Under the nose of a quadcopter, a round buzzer 9 mm across and 5.5 mm deep has to sound out through a 10 mm hole in a flat plate. This part holds it against the plate's inner face, and the buzzer is pushed in from the far side after the part is mounted. Measured from the buzzer's axis, x forward, M2 screws with nuts 4 mm across flats come through the plate at (7.4, ±5). Posts 6 mm across stand at (0, ±14.25), and other structure begins 10.5 mm aft. The buzzer must not shake out at 8 g, and must come out again by hand. The yearly number is 1,000.

A sprung ring holds the buzzer without glue, so it can be pushed back out with a pin through the sound hole and used again. The ring is 12 mm across and 8.5 mm deep, printed in PETG, with an 8.9 mm bore and a 1 mm slit aft. Opening by 0.1 mm bends the 1.55 mm wall at only about 3 MPa.

The 2 mm flange that takes the screws would stop the ring from springing near the plate. There the bore is relieved to 9.4 mm for the first 4 mm, and the grip comes from the free part beyond.

Three tabs, 1.2 mm thick, stop the buzzer and leave a 7 mm opening for the sound. A full lip would tie the ring together; separate tabs leave it free to open. The seated buzzer ends 6.7 mm from the plate, so 2.7 mm of it is gripped.

The screws stand 8.9 mm from the axis, which leaves 0.6 mm between nut corner and ring. It prints flange down, tabs on the bed.

The model, in build123d:

```python
"""Buzzer holder. A slit ring that grips the buzzer against three tabs behind the sound hole; its flange lies on the belly plate at z = 0."""

from build123d import *

M2_CLEAR = 2.2
LEAD_IN = 0.3  # chamfer at the mouth of the bore, where the buzzer goes in
BUZZER_D = 9  # 9 x 5.5 magnetic buzzer
EDGE_R = 1
HOLDER_HOLE = (7.4, 5)  # from the buzzer's axis
SLIT_W = 1
BUZZER_GRIP = 0.1
HOLDER_D, HOLDER_H = 12, 8.5
FLANGE_T, FLANGE_RIM = 2, 2.5
RELIEF_D, RELIEF_H = 9.4, 4  # the bore clears the buzzer where the flange stiffens the ring
LIP_BORE, LIP_T = 7, 1.2  # the shoulder that the buzzer's face stops on
LIP_TABS, LIP_TAB_L, LIP_TAB_W = 3, 1.5, 3  # it is parted into tabs, which leave the ring free to spring


def pairs(*points):
    """Each point on the right-hand side, then on the left."""
    return [(x, side * y) for x, y in points for side in (1, -1)]


def flipped(corners):
    return [(x, -y, r) for x, y, r in corners]


def both_sides(half):
    """The corners of a shape that is symmetric about the x axis, from those of one half."""
    return half + flipped([corner for corner in reversed(half) if corner[1]])


def rounded(corners):
    """A face through corners (x, y, radius)."""
    with BuildSketch() as face:
        Polygon(*[(x, y) for x, y, _ in corners], align=None)
        for x, y, radius in corners:
            fillet(face.vertices().sort_by_distance((x, y, 0))[0], radius)
    return face.sketch


x, y = HOLDER_HOLE[0] + FLANGE_RIM, HOLDER_HOLE[1] + FLANGE_RIM
bore = (BUZZER_D - BUZZER_GRIP) / 2
flange = rounded(both_sides([(x, y, FLANGE_RIM), (HOLDER_HOLE[0] - FLANGE_RIM, y, FLANGE_RIM), (-EDGE_R, BUZZER_D / 2, EDGE_R)]))
with BuildPart() as holder:
    extrude(flange, amount=FLANGE_T, dir=(0, 0, -1))
    Cylinder(HOLDER_D / 2, HOLDER_H, align=(Align.CENTER, Align.CENTER, Align.MAX))
    with Locations(Pos(Z=-HOLDER_H) * Rot(X=180)):
        CounterSinkHole(bore, bore + LEAD_IN, counter_sink_angle=90)
    Hole(RELIEF_D / 2, depth=RELIEF_H)
    with BuildSketch(), PolarLocations(LIP_BORE / 2, LIP_TABS):
        Rectangle(LIP_TAB_L, LIP_TAB_W, align=(Align.MIN, Align.CENTER))
    extrude(amount=-LIP_T)
    Box(HOLDER_D, SLIT_W, HOLDER_H, align=(Align.MAX, Align.CENTER, Align.MAX), mode=Mode.SUBTRACT)
    with Locations(*pairs(HOLDER_HOLE)):
        Hole(M2_CLEAR / 2)

result = holder.part
```
